A dealer takes this lid off to reach a toothed belt, then puts it back. It closes the rear of a frame 98 wide and 178 high, 46 deep, with 8 mm walls. Taking the lower shaft's axis as origin, with y up and x to the left as seen from behind, the frame's lower edge is at y -49.

Eight M5 x 55 cap screws go through lid and frame into a front plate 8 mm thick, where each needs at least 6 mm of thread without coming through. They stand at x ±42.5 and y -42.5, 12.5, 67.5 and 122.5. Two 3 mm dowels stand 4.5 out of the frame at (-20, -45) and (20, 125).

The turning shaft ends 2 mm inside the frame's rear edge, so nothing may reach further in than that. Nothing should stand out at the back, where people pass. The lid carries no working load. Dry indoor use, 500 a year.

With so little clearance to the shaft, the inner face stays flat. The lid is a plain 98 x 178 plate of 6061, milled and black anodised.

The screws settle the thickness. An M5 cap head is 5 high, so a counterbore 5.4 deep sinks it below the surface. In an 8 mm plate that leaves 2.6 under the head. The screw then has 55 - 2.6 - 46 = 6.4 mm in the front plate: more than the 6 asked, and short of its 8 mm.

The dowel sockets are 3.1 across and 5.5 deep, so the pins enter freely and don't bottom, with 1.6 mm of metal left behind the drill points. They place the lid while the first screws are started. Outer edges are broken 0.3 for handling.

CAD program (FreeCAD, mm):

```python
"""Case cover. z = 0 is its outer face, at the rear; z runs forward, to the frame."""

import math
import FreeCAD as App
import Part
from FreeCAD import Vector

CLEARANCE = {3: 3.4, 4: 4.5, 5: 5.5, 6: 6.6}
COUNTERBORE = {3: (6.5, 3.4), 5: (9.5, 5.4), 6: (11, 6.5)}
EDGE = 0.3
LEAD_IN = 0.5
DRILL_POINT = 118
CASE_W, CENTRES = 98, 80
AXIS_Z = CASE_W / 2
CASE_H = CASE_W + CENTRES
COVER_T = 8
CASE_SCREW = 5
CASE_SCREW_IN = 6.5
CASE_SCREW_ROWS = 4
CASE_WALL = 8
DOWEL_FREE = 3.1
DOWEL_X = 20
DOWEL_HOLE = 5.5
CASE_SCREWS = [(side * (CASE_W / 2 - CASE_SCREW_IN), CASE_SCREW_IN - AXIS_Z + row * (CASE_H - 2 * CASE_SCREW_IN) / (CASE_SCREW_ROWS - 1))
               for side in (1, -1) for row in range(CASE_SCREW_ROWS)]
PLATE_DOWELS = [(DOWEL_X, CASE_WALL / 2 - AXIS_Z), (-DOWEL_X, CASE_H - AXIS_Z - CASE_WALL / 2)]
COVER_DOWELS = [(-x, y) for x, y in PLATE_DOWELS]


def point_length(diameter):
    return diameter / 2 / math.tan(math.radians(DRILL_POINT / 2))


def blind_hole(diameter, depth):
    """A blind hole that goes down from z = 0, with the drill's point under it."""
    point = point_length(diameter)
    hole = Part.makeCylinder(diameter / 2, depth, Vector(0, 0, -depth))
    return hole.fuse(Part.makeCone(0, diameter / 2, point, Vector(0, 0, -depth - point)))


def dowel_socket():
    return blind_hole(DOWEL_FREE, DOWEL_HOLE)


def rims(part, *levels):
    """The outer edges of a plate's faces at these z."""
    return [edge for edge in part.Edges if any(abs(edge.CenterOfMass.z - z) < 1e-6 for z in levels)]


cover = Part.makeBox(CASE_W, CASE_H, COVER_T, Vector(-CASE_W / 2, -AXIS_Z, 0))
corners = [edge for edge in cover.Edges if abs(edge.CenterOfMass.z - COVER_T / 2) < 1e-6]
cover = cover.makeFillet(LEAD_IN, corners)
cover = cover.makeChamfer(EDGE, rims(cover, 0, COVER_T))

head, head_depth = COUNTERBORE[CASE_SCREW]
for x, y in CASE_SCREWS:
    cover = cover.cut(Part.makeCylinder(CLEARANCE[CASE_SCREW] / 2, COVER_T, Vector(x, y, 0)))
    cover = cover.cut(Part.makeCylinder(head / 2, head_depth, Vector(x, y, 0)))
for x, y in COVER_DOWELS:
    cover = cover.cut(dowel_socket().translated(Vector(x, y, COVER_T)))

result = cover
Part.show(result)
```
